One crank drives both hooks of the lid lock and must hold them shut without power. Take the gear motor's shaft axis as datum, seen from the front, angles anticlockwise from the right.

Two links, 169.2 mm between centres, run to the hooks' pins. Those pins lie at (±172.1, 68.4) mm when locked and (±163.1, 59.8) mm when withdrawn. The crank turns clockwise to lock. Each link turns on a bush held by an M5 screw in the crank.

A fixed stop, a 7 mm bush at 27 mm radius and −18°, must limit the turn both ways. Its flange and screw head leave 5.5 mm between them for the crank. The hub that joins crank to shaft has an 11.9 mm spigot, 5 mm long. The gearbox's screw heads begin 37.7 mm from the axis.

The motor gives 1.5 N·m. Yearly need: 2,000.

At dead centre, crank and link lie in line and must just reach the locked hook pin: √(172.1² + 68.4²) − 169.2 = 16 mm. The two M5 threads therefore sit 16 mm from the centre, at 91° and 231° when withdrawn.

A turn of 75° takes them past dead centre, by 5.6° on the right and 2.4° on the left. A hook pushing back then only presses the crank against its stop, so it holds without current.

The stop bush runs in a curved slot, 7.6 mm wide, whose two ends limit the turn. At full motor torque it bears 1.5 / 0.027 = 56 N. The disc's 35 mm radius leaves 4.2 mm of steel outside the slot and 2.7 mm to the gearbox's screw heads.

The part is laser-cut from 5 mm S235, which gives M5 six turns and keeps 0.5 mm of play at the stop. The 12 mm hub hole is drilled and the part zinc plated after brazing.

The part in FreeCAD (millimetres):

```python
"""Crank. Drawn withdrawn; the ends of its curved slot meet the stop."""

import math

import FreeCAD as App
import Part
from FreeCAD import Vector

STRIKER_X = 188
PLATE_T = 5
CRANK_Z = 163
CRANK_R = 16
CRANK_DISC_R = 35
OVER_CENTRE = 4
HOOK_Z = 206
HOOK_SWING = 24
BUSH_D = 7
STOP_R = 27
STOP_ANGLE = -18
SOCKET_SPIGOT = 12


def polar(r, angle):
    return Vector(r * math.cos(math.radians(angle)), r * math.sin(math.radians(angle)), 0)


HOOK_PIN = polar(30, 122)
SHUT_PIN, OPEN_PIN = (
    Vector(STRIKER_X, HOOK_Z - CRANK_Z, 0) + App.Rotation(Vector(0, 0, 1), a).multVec(HOOK_PIN)
    for a in (0, HOOK_SWING)
)
LINK_L = SHUT_PIN.Length - CRANK_R
OPEN_ANGLE = math.degrees(math.atan2(OPEN_PIN.y, OPEN_PIN.x))
OPEN_TURN = math.degrees(math.acos((OPEN_PIN.Length**2 + CRANK_R**2 - LINK_L**2) / (2 * OPEN_PIN.Length * CRANK_R)))
CRANK_PINS = [polar(CRANK_R, a + OPEN_TURN) for a in (180 - OPEN_ANGLE, OPEN_ANGLE)]
LOCK_TURN = OPEN_TURN + OVER_CENTRE


def holes(points, d, depth=6):
    return [Part.makeCylinder(d / 2, 2 * depth, p - Vector(0, 0, depth)) for p in points]


def slot_arc(r, start, end, width):
    w = width / 2
    middle = (start + end) / 2
    arcs = [
        Part.Arc(polar(r + w, start), polar(r + w, middle), polar(r + w, end)),
        Part.Arc(polar(r + w, end), polar(r, end) + polar(w, end + 90), polar(r - w, end)),
        Part.Arc(polar(r - w, end), polar(r - w, middle), polar(r - w, start)),
        Part.Arc(polar(r - w, start), polar(r, start) + polar(w, start - 90), polar(r + w, start)),
    ]
    return Part.Face(Part.Wire([a.toShape() for a in arcs]))


slack = math.degrees(0.3 / STOP_R)
crank = Part.makeCylinder(CRANK_DISC_R, PLATE_T)
slot = slot_arc(STOP_R, STOP_ANGLE + slack, STOP_ANGLE + LOCK_TURN - slack, BUSH_D + 0.6)
crank = crank.cut(slot.extrude(Vector(0, 0, PLATE_T)))
crank = crank.cut(Part.makeCylinder(SOCKET_SPIGOT / 2, PLATE_T))
for hole in holes(CRANK_PINS, 5):
    crank = crank.cut(hole)

result = crank
Part.show(result)
```
